- Purpose: carry one side of a rolling fixture cart on two grooved rollers when it docks, and set it sideways, with 0.1 mm of play, for a robot that drills. Nothing else sets it sideways.
- Cart: the strip goes on the outer edge of a steel bar 15 mm thick and 830 mm long. That edge has eight M6 threads at half its thickness, 100 mm apart, the outermost 350 mm from the middle. Datum: the bar's middle and underside.
- Rollers, with the cart docked: 297.5 mm behind and 347.5 mm ahead of the middle. Tread 36 mm across; groove 10.1 mm wide at the tread and 15.1 mm at the mouth, 6 mm deep.
- With the cart on its castors, the treads' tops lie 13 mm below the datum. Docked, the cart must ride 6 mm higher.
- On arrival the cart may stand 2 mm off to either side.
- Load: 1.37 kN on the two rollers, rolling.
- Dry hall. 24 a year.

The running edge must lie 13 + 6 = 19 mm below the bar. With the 15 mm that bears on the bar's edge, the strip is 34 mm high. It is C45, 10 mm thick, zinc plated, and as long as the bar.

Each end rises 12 mm over 60 mm. Its tip thus starts 6 mm above the roller and lifts the cart as it rolls in. The level edge runs to 355 mm from the middle, just past the roller at 347.5.

Below the bar the strip is a tongue of its full 10 mm, which tapers to 4 mm at the tips. Those find the 15.1 mm groove mouth even 2 mm off centre. In the 10.1 mm groove the tongue has the 0.1 mm of side play that the cart may have. An 8 mm tongue would be easier to enter, but would have 2.1 mm: the cart could stand 1 mm off to either side, and the drilled holes with it.

Eight M6 screws at 100 mm pitch have heads sunk 4 mm. The outline is laser-cut from 12 mm plate, and both faces are milled to bring it to 10 mm, as rolled plate is not true enough for the groove. Edge and tapers are then milled in one set-up, so that they agree.

The part in build123d (millimetres):

```python
"""Track strip. Its tongue is milled on both sides and on its edge, and runs between the flanges of the station's track rollers.

The origin lies on the bar's outer edge at half its thickness, 7.5 mm above the bar's underside; y points up, and z away from the bar.
"""

from types import SimpleNamespace as Sizes
from build123d import *

PX, PY, PZ = Vector(1, 0, 0), Vector(0, 1, 0), Vector(0, 0, 1)
HERE = Location()


def aim(origin, out, across=None):
    """A place whose z points along out, and whose x points across."""
    return Plane(origin, x_dir=across or (PY if abs(Vector(out).X) > 0.9 else PX), z_dir=out).location


def spots(place, points):
    return [place * Pos(*point) for point in points]


def corners(width, height, x=0, y=0):
    return [(x + i * width / 2, y + j * height / 2) for i, j in ((-1, -1), (1, -1), (1, 1), (-1, 1))]


def raised(places, height):
    return [place * Pos(0, 0, height) for place in places]


def bolts(places, size, length, grip):
    """A screw pattern. The places lie on the tapped face and look out of it; grip is what lies under the head."""
    return Sizes(places=places, size=size, length=length, grip=grip)


CLEARANCE = {3: 3.4, 4: 4.5, 5: 5.5, 6: 6.6, 8: 9, 10: 11, 12: 13.5, 16: 17.5, 20: 22, 24: 26}  # ISO 273 medium
COUNTERBORE = {4: 8, 5: 9.5, 6: 11, 8: 15, 10: 18, 12: 20, 20: 44}
STATION_X = (250, 1605)
TOGGLE = Sizes(inset=185, foot=(56, 60), holes=(36, 40), thick=4, pad=6, pivot=60, handle=225, arm=170, arm_at=105, tip=35, rubber=(20, 12), squeeze=0.8, swing=90, grip_x=30)
CLAMP_PAD = Sizes(width=80, height=70, thick=6)
CART = Sizes(length=830, width=1020, low=215, top=750)
CART.x = (-585, STATION_X[1] - TOGGLE.pad - TOGGLE.tip + CLAMP_PAD.thick + CART.length / 2)
RUNNER = Sizes(width=90, thick=15, y=490)
RAMP = Sizes(length=60, rise=12, taper=3, width=24)  # the ends of the track strip, which lead onto the rollers
RUNNER_SCREWS_X = range(-350, 351, 100)
TRACK = Sizes(height=34, thick=10, tongue=10, cap=(14, 6))  # the tongue has 0.1 mm of play in the rollers' 10.1 mm groove
TRACK_BOLTS = bolts(spots(HERE, [(x, 0) for x in RUNNER_SCREWS_X]), 6, 16, 6)
INTO_FACE = (Align.CENTER, Align.CENTER, Align.MAX)


def area_of(points):
    return sum(a[0] * b[1] - b[0] * a[1] for a, b in zip(points, points[1:] + points[:1])) / 2


def outline(points, place=HERE, radius=0):
    with BuildSketch(Plane(place)) as sketch:
        Polygon(*(points if area_of(points) > 0 else points[::-1]), align=None)
        if radius:
            fillet(sketch.vertices(), radius)
    return sketch.sketch


def view(axis, level):
    """A sketch plane square to an axis. Its points are (y, z), (x, z) or (x, y)."""
    return {"x": aim((level, 0, 0), PX), "y": aim((0, level, 0), -PY), "z": Pos(0, 0, level)}[axis]


def prism(points, axis, start, end, radius=0, mode=Mode.ADD):
    extrude(outline(points, view(axis, start), radius), end - start, dir={"x": PX, "y": PY, "z": PZ}[axis], mode=mode)


def holes(places, diameter, depth):
    with Locations(*places):
        Cylinder(diameter / 2, depth, align=INTO_FACE, mode=Mode.SUBTRACT)


def cleared(pattern, sunk=0):
    """The clearance holes of a pattern, with counterbores that reach sunk above the heads' seats."""
    holes(raised(pattern.places, pattern.grip), CLEARANCE[pattern.size], pattern.grip)
    if sunk:
        holes(raised(pattern.places, pattern.grip + sunk), COUNTERBORE[pattern.size], sunk)


def plate(points, thick, radius=0):
    extrude(outline(points, HERE, radius), thick)


def ramps(level, rise):
    """The two wedges that are cut off the ends of a bar as long as a cart."""
    return [[(way * (CART.length / 2 - RAMP.length), level), (way * CART.length / 2, level), (way * CART.length / 2, level + rise)] for way in (-1, 1)]


def track_outline(stock=0):
    """The track strip from the side; stock is left on its lower edge, between the ramps."""
    top, end, foot = RUNNER.thick / 2, CART.length / 2, CART.length / 2 - RAMP.length * (1 + stock / RAMP.rise)
    half = [(foot, top - TRACK.height - stock), (end, top - TRACK.height + RAMP.rise), (end, top)]
    return outline(half + [(-x, y) for x, y in half[::-1]])


def track_tongue():
    """The track strip's tongue from below, with a taper at each end."""
    side = (TRACK.thick - TRACK.tongue) / 2
    (left, _, left_tip), (right, _, right_tip) = ramps(side, RAMP.taper)
    flank = [left_tip, left, right, right_tip]
    return flank + [(x, TRACK.thick - z) for x, z in flank[::-1]]


with BuildPart() as part:
    plate(corners(CART.length, RUNNER.thick), TRACK.thick)
    prism(track_tongue(), "y", -TRACK.height, -RUNNER.thick / 2)
    extrude(track_outline(), TRACK.thick, mode=Mode.INTERSECT)
    cleared(TRACK_BOLTS, sunk=TRACK.thick)

result = part.part
```
